In each wheel drive of a mobile robot, a reducer shaft must turn a wheel axle that lies in line with it.

- Both shaft ends are 14 mm in diameter, with 5 x 5 x 20 parallel keys sunk 3 mm. Their end faces are 1 mm apart.
- Between the shoulders of the two shafts there is 46 mm; the ends meet about halfway.
- The housing bore around them is 41 mm.
- Torque is 30 N m in service and 60 N m at peak. It reverses with every start, stop and turn, and play would wear the joint.
- The axle is fitted first and the reducer is pushed in afterwards. From then on, tools reach the joint only from the side, through holes in the housing.
- It must come apart again for service.

The keys alone would not last. At 60 N m each bears 8.6 kN on 15 x 2 mm, or 286 MPa, and reversing would hammer it loose. So the sleeve also clamps.

It is turned from C45, 36 mm outside and 45.5 long, which leaves 2.5 mm to the housing. The corners of the screw heads stand 1.5 mm proud of it, and still pass the housing by about 1 mm as they turn. A 1.5 mm slit runs the full length, opposite the broached keyway. Two M5 screws of class 12.9 cross it over each shaft.

At about 12 kN a screw, and with the wall behind the keyway as hinge, the shaft is gripped with 2 x 12 x 25/13.7 = 44 kN. At a friction of 0.12 that carries 0.12 x 44 x 14 = 74 N m, above the peak. The keys remain as a second path.

All four screws enter from one side, in flat counterbores, so they can be tightened through the housing. Loosened, the sleeve lets the reducer slide out.

CAD program (FreeCAD, mm):

```python
"""Coupling sleeve."""

import FreeCAD as App
import Part
from FreeCAD import Vector

SERVO_SHAFT = 14
SLEEVE_L = 45.5
KEY_W, KEY_DEPTH = 5, 3
SLEEVE_D, SLIT, PINCH_X, PINCH_SEAT = 36, 1.5, 11.5, 7
PINCH_SCREWS = [(PINCH_X, SLEEVE_L / 2 + 11.2 * (k - 1.5)) for k in range(4)]


def pinch_holes(spots, d, head, radius):
    """Counterbore, clearance hole and thread for screws that come from +y and cross a slit on the -x side."""
    holes = []
    for x, z in spots:
        for hole_d, start, end in ((head, radius, PINCH_SEAT), (d + 0.5, PINCH_SEAT, 0), (d, 0, -radius)):
            holes.append(Part.makeCylinder(hole_d / 2, start - end, Vector(-x, start, z), Vector(0, -1, 0)))
    return holes


def ring(bore, outside, length, lead=0.3):
    """A ring with a lead-in chamfer on each edge; its seam is on the -x side."""
    r, R = bore / 2, outside / 2
    points = [
        (R - lead, 0), (R, lead), (R, length - lead), (R - lead, length),
        (r + lead, length), (r, length - lead), (r, lead), (r + lead, 0),
    ]
    section = Part.makePolygon([Vector(-x, 0, z) for x, z in points + points[:1]])
    return Part.Face(section).revolve(Vector(0, 0, 0), Vector(0, 0, 1), 360)


sleeve = ring(SERVO_SHAFT, SLEEVE_D, SLEEVE_L)

keyway_reach = SERVO_SHAFT / 2 - KEY_DEPTH + KEY_W + 0.3
sleeve = sleeve.cut(Part.makeBox(keyway_reach, KEY_W, SLEEVE_L, Vector(0, -KEY_W / 2, 0)))
sleeve = sleeve.cut(Part.makeBox(SLEEVE_D, SLIT, SLEEVE_L, Vector(-SLEEVE_D, -SLIT / 2, 0)))

for hole in pinch_holes(PINCH_SCREWS, 5, 10, SLEEVE_D / 2):
    sleeve = sleeve.cut(hole)

result = sleeve
Part.show(result)
```
